- Catches hot fat that runs off a grill's open lid, up to 50 ml a time; taken out by hand to the rear, emptied and washed.
- Datum: the lid's hinge axis, with distances taken ahead of it, behind it and below it.
- The fat falls on the axis, through a hatch 39 mm wide that starts 8.5 mm ahead of it. The hatch's underside is 22 mm below the axis.
- The bay it stands in: floor 64.3 mm below the axis, front wall 11.5 mm ahead, 44.4 mm wide at the top and 43.5 mm at the floor, open to the rear.
- The housing's rear wall is 13 mm behind the axis; a sill carries the floor on to 22 mm behind.
- The mains cord leaves the rear wall 31 mm to one side of the bay's middle and 40 mm below the axis, through a bushing whose head is 15 mm across and stands out 6.4 mm.
- The lid can also be laid flat to the rear. Its back then hangs 20.5 mm below the axis at 31 mm behind it, 22 mm below at 33 mm, and about 30 mm below from 50 mm on.
- Nothing may stand more than 60 mm behind the axis.
- 100,000 a year.

Hot fat and washing-up rule out a plastic that softens, so the tray is bakelite, compression moulded and parted at its rim, with 1.5 mm walls and 1 degree of draft.

It is a plain drawer, 43.8 mm wide, which leaves 0.3 mm a side at the top of the bay. The height is 41.8 mm, so the rim passes 0.5 mm under the hatch's plate. Inside it is 40.8 mm wide: the hatch's edges lie about 1 mm within the walls, and a drop from them lands in the tray.

Its rear end stands 31 mm behind the axis, 18 mm outside the housing, where fingers can take it; on the cord's side they hold the top 10 mm, above the bushing. That length also gives the volume: about 40 × 39 × 40 mm, or 62 ml to the brim, so 50 ml can be carried to the sink. The flat lid passes 2 mm over the rim at the tray's end, but hangs lower than the rim farther back, so the lid must be raised before the tray is drawn out. Inside, the corners are rounded 1.5 mm at the rim and 0.8 mm at the floor, and the floor edges 0.7 mm: too tight for a cloth, so they are washed with a brush.

CAD program (CadQuery, mm):

```python
"""Drip tray. Takes what runs off the open or flat lid. Its end stands out behind the housing.

The lid's hinge axis lies along x at y = 141, z = 74; +y points to the rear and +z up.
"""

import cadquery as cq

BASE_WALL = 2.2
BOTTOM_Z = 7.5
FLOOR_Z = BOTTOM_Z + BASE_WALL
BAY_HALF = 22.2
BAY_Y = 129.5
DECK_Z = 54.5
DECK_T = 2.5
DRAWER_END, DRAWER_TOP, DRAWER_WALL, DRAWER_R, DRAWER_PLAY = 172, DECK_Z - DECK_T - 0.5, 1.5, 3, 0.3


def drawer(wall):
    half = BAY_HALF - DRAWER_PLAY - wall
    length = DRAWER_END - BAY_Y - 2 * wall
    outline = cq.Sketch().rect(2 * half, length).vertices().fillet(DRAWER_R - wall)
    return (
        cq.Workplane("XY")
        .placeSketch(outline)
        .extrude(DRAWER_TOP - FLOOR_Z - wall, taper=1)
        .rotate((0, 0, 0), (1, 0, 0), 180)
        .translate((0, (BAY_Y + DRAWER_END) / 2, DRAWER_TOP))
        .faces("<Z")
        .edges()
        .fillet(DRAWER_R - 0.8 - wall)
    )


result = drawer(0).cut(drawer(DRAWER_WALL))
```
